This is the door of a 600 x 1000 mm wall enclosure, IP66 and IK10, with 30 kg of gear on its inside. Yearly need: 20,000.

Datum: the box's centre and the front of its frame's floor. The door's front lies 23 mm before that floor. A lip stands up from the floor, its outer face 19.8 mm in from the box's outline. Its front edge is turned outward, to 14 mm from the outline, and the back of this edge lies 16.4 mm before the floor.

Three hinge pins stand at x = 291.8 mm, 11.5 mm before the floor, at heights -350, -75 and +350 mm. Each carries an 11 mm knuckle, to be welded inside the door's edge, with a flat tail at 40° to the front. The body's hinge leaves are 76 mm long. Their arms, with a face 2.6 mm from the pin's axis, stop the door at 120°. Pins go in from above and need 82 mm of free way.

The lock needs a 22.5 mm hole with upright flats 20.2 mm apart, at x = -249 mm, mid height.

IK10 and 30 kg of gear call for a stiff panel, so I fold DC01 sheet of 1.5 mm into a tray. It is blanked from coil, its corners are welded, and it is powder coated.

At 598 x 998 mm it stays 1 mm inside the box's outline. The returns are 20 mm deep and end 3 mm before the frame's floor. Their edges are hemmed 7 mm, which stiffens them and leaves no sharp edge but at the hinge notches, where the cut sheet must be deburred before it is coated. The hem sweeps 10.2 mm about the pin, so it passes the floor with 1.3 mm to spare and the lip with 1.4 mm. The lip's turned edge lies within that sweep, but the stop at 120° halts the hem 3.8 mm short of it.

The upright edges are chamfered 10 mm wide at 40°, which lays the sheet on the hinge tails.

At each hinge the return is notched over 86 mm, to clear the 76 mm leaf. The notch's edge lies 2.6 mm behind the pin's axis, so at 120° it lands flat on the leaf's arm. Above each notch the hem's inner leg is cut to 3 mm over 82 mm, to let the pin in.

The model, in build123d:

```python
"""Door."""

from math import cos, radians, tan
from build123d import *

DEPTH = 250
BACK = 227
SEAM = 0.1  # half the root gap at the door's welded corners
DOOR_W, DOOR_H, RETURN, CHAMFER, CHAMFER_ANGLE = 598, 998, 20, 10, 40
DOOR_T, HEM_R, HEM = 1.5, 0.75, 7
FRONT = BACK - DEPTH
INSIDE = FRONT + DOOR_T
HEM_Y = FRONT + RETURN - HEM_R - DOOR_T
CHAMFER_Y = FRONT + CHAMFER * tan(radians(CHAMFER_ANGLE))
FACE_X = DOOR_W / 2 - CHAMFER - 2 * DOOR_T * tan(radians(CHAMFER_ANGLE / 2))
FACE_Z = DOOR_H / 2 - 2 * DOOR_T  # the corners are welded and dressed; drawn as folded, with their bend reliefs open
SIDE_Z = DOOR_H / 2 - DOOR_T - 2 * SEAM
END_HEM_X = DOOR_W / 2 - 2 * (DOOR_T + HEM_R) - 0.5
HINGE_Z = (-350, -75, 350)
BORE = 5.2
LEAF_T = 2.5
HINGE_L = 76
BUSH_D = 6
NOTCH_L, PIN_WAY, SHORT_HEM = HINGE_L + 10, HINGE_L + 6, 3  # the return is notched over a hinge's foot, and its hem is short where the pin goes in
PIN_X = DOOR_W / 2 - DOOR_T - LEAF_T - BUSH_D / 2 - 0.2
PIN_Y = (FRONT + (PIN_X - DOOR_W / 2 + CHAMFER) * tan(radians(CHAMFER_ANGLE))
         + (DOOR_T + LEAF_T + BUSH_D / 2) / cos(radians(CHAMFER_ANGLE)))
NOTCH_Y = PIN_Y + BORE / 2  # at full swing this edge lies flat on the body leaf's arm
LOCK_X = -249
CUT_OUT = (22.5, 20.2)  # the usual cut-out of quarter-turn locks


def strip(line, t):
    """Section of sheet round its centre line."""
    with BuildSketch() as section:
        make_face(line.offset_2d(t / 2, side=Side.LEFT, closed=True).edges())
        make_face(line.offset_2d(t / 2, side=Side.RIGHT, closed=True).edges())
    return section.sketch


def bent_strip(corners, t):
    """The inside radius of each bend is one thickness."""
    with BuildLine() as centre:
        FilletPolyline(*corners, radius=1.5 * t)
    return strip(centre.wire(), t)


def curled_strip(start, heading, radius, angle, t, tail=0):
    """A hem or knuckle that turns to the left from start."""
    with BuildLine() as centre:
        curl = JernArc(start, heading, radius + t / 2, angle)
        if tail:
            Line(curl @ 1, curl @ 1 + (curl % 1) * tail)
    return strip(centre.wire(), t)


def side_line():
    """Centre line through the door's face, chamfer and return."""
    m = DOOR_T / 2
    return [(0, FRONT + m), (DOOR_W / 2 - CHAMFER - m * tan(radians(CHAMFER_ANGLE / 2)), FRONT + m),
            (DOOR_W / 2 - m, CHAMFER_Y + m * tan(radians(45 - CHAMFER_ANGLE / 2))), (DOOR_W / 2 - m, HEM_Y)]


def cap_line():
    """Centre line through the door's face and its top return."""
    m = DOOR_T / 2
    return [(0, FRONT + m), (DOOR_H / 2 - m, FRONT + m), (DOOR_H / 2 - m, HEM_Y)]


def cap_ear():
    """The top return widens to cover the chamfer."""
    return [(DOOR_W / 2 - CHAMFER + 2 * DOOR_T / tan(radians(CHAMFER_ANGLE)), FRONT + 2 * DOOR_T), (DOOR_W / 2, CHAMFER_Y), (DOOR_W / 2, HEM_Y)]


def hem(line):
    return curled_strip(line[-1], (0, 1), HEM_R, 180, DOOR_T, HEM)


def double_flat(d, flats):
    with BuildSketch() as shape:
        Circle(d / 2)
        Rectangle(flats, d + 1, mode=Mode.INTERSECT)
    return shape.sketch


side = bent_strip(side_line(), DOOR_T)
heel = Plane(origin=(FACE_X, FRONT + 2 * DOOR_T), z_dir=Vector(1, 0).rotate(Axis.Z, CHAMFER_ANGLE))
flank = split(side, heel)
with BuildPart() as door:
    extrude(Plane.ZY * bent_strip(cap_line(), DOOR_T), amount=FACE_X, both=True)
    extrude(Plane.ZY * hem(cap_line()), amount=END_HEM_X, both=True)
    with BuildSketch(Plane.XY.offset(DOOR_H / 2 - DOOR_T)):
        Polygon(*cap_ear(), *[(-x, y) for x, y in reversed(cap_ear())], align=None)
    extrude(amount=DOOR_T)
    mirror(about=Plane.XY)
    extrude(side, amount=FACE_Z, both=True)
    extrude(flank, amount=SIDE_Z, both=True)
    extrude(hem(side_line()), amount=SIDE_Z, both=True)
    mirror(about=Plane.YZ)
    corner, inner_leg = (Align.MAX, Align.MIN, Align.CENTER), -DOOR_T - HEM_R
    with Locations(*[(DOOR_W / 2, 0, z) for z in HINGE_Z]):
        with Locations((0, NOTCH_Y), (inner_leg, HEM_Y - HEM)):
            Box(2 * DOOR_T, RETURN, NOTCH_L, align=corner, mode=Mode.SUBTRACT)
        with Locations((inner_leg, HEM_Y - HEM, (NOTCH_L + PIN_WAY) / 2)):
            Box(2 * DOOR_T, HEM - SHORT_HEM, PIN_WAY, align=corner, mode=Mode.SUBTRACT)
    with BuildSketch(Plane.XZ.offset(-INSIDE)):
        with Locations((LOCK_X, 0)):
            add(double_flat(*CUT_OUT))
    extrude(amount=DOOR_T, mode=Mode.SUBTRACT)

result = door.part
```
